The laser scanner of an indoor robot looks out through an open slot round the front of the body, and this wall closes the slot's back against dust and sight. Measured from the drive axle, x forward, the scanner is 72 mm across with its centre at x 216 on the middle line; the slot's floor and ceiling are 56 mm apart, and the wall must meet the skirt's inner faces at y ±161, where the slot ends at x 22. Cables rise behind it through x 3 to 49, y -84 to -64; the scanner should see as far round to the rear as possible, the wall is painted with the body, and 200 are needed a year.

A flat wall straight across at x 22 would run through the cables. Moved forward to clear them, it would cut off the scanner's view to the rear. So the wall is a shallow V: its ends stay at x 22, and its middle comes forward.

Each half slopes 30°. From the scanner's centre the line to the slot's end then passes clear of the wall, and the view is nearly 280°. Behind the wall, the cables keep about 11 mm at their closest. The nose is rounded to 40 mm outside and ends near x 109, about 71 mm from the scanner's case.

The piece is a 56 mm strip of 4 mm ABS, laser-cut and bent once, hot, over a form. ABS can be cemented to a floor and ceiling of the same plastic, and the wall then props them apart. Each end stops 0.1 mm short of the skirt, so that it slips in.

The part in build123d (millimetres):

```python
"""Slot wall."""

import math
from functools import cache
from build123d import *

def tan(angle):
    return math.tan(math.radians(angle))


WIDTH = 330
WALL = 4
SLOT_H = 56
SLOT_X = 22
SLOT_ANGLE = 30
SLOT_NOSE_R = 40
INNER_W = WIDTH - 2 * WALL
SLOT_APEX = SLOT_X + INNER_W / 2 * tan(SLOT_ANGLE)
SLOT_WALL_PATH = [(SLOT_X, 0.1 - INNER_W / 2), (SLOT_APEX, 0, SLOT_NOSE_R), (SLOT_X, INNER_W / 2 - 0.1)]


def outline(corners):
    """A polygon; a corner's third number is its radius."""
    with BuildSketch() as shape:
        Polygon(*[corner[:2] for corner in corners], align=None)
        for x, y, *radius in corners:
            if radius and radius[0] > 0:
                fillet(shape.vertices().sort_by_distance((x, y, 0))[0], radius[0])
    return shape.sketch


def beside(path, gap):
    """The same path, gap to its left."""
    ways = [(Vector(b[:2]) - Vector(a[:2])).normalized() for a, b in zip(path, path[1:])]
    corners = []
    for (x, y, *radius), a, b in zip(path, [ways[0], *ways], [*ways, ways[-1]]):
        step = (a + b) * (gap / (1 + a.dot(b)))
        corners.append((x - step.Y, y + step.X, *[r - math.copysign(1, a.cross(b).Z) * gap for r in radius]))
    return corners


def band(path, near, far, end_r=0):
    """A strip along a path, from near to far on its left: the section of a bent sheet."""
    return outline([(*corner, end_r)[:3] for corner in beside(path, near) + beside(path, far)[::-1]])


@cache
def make_slot_wall():
    with BuildPart() as wall:
        extrude(band(SLOT_WALL_PATH, 0, WALL), SLOT_H)
    return wall.part


result = make_slot_wall()
```
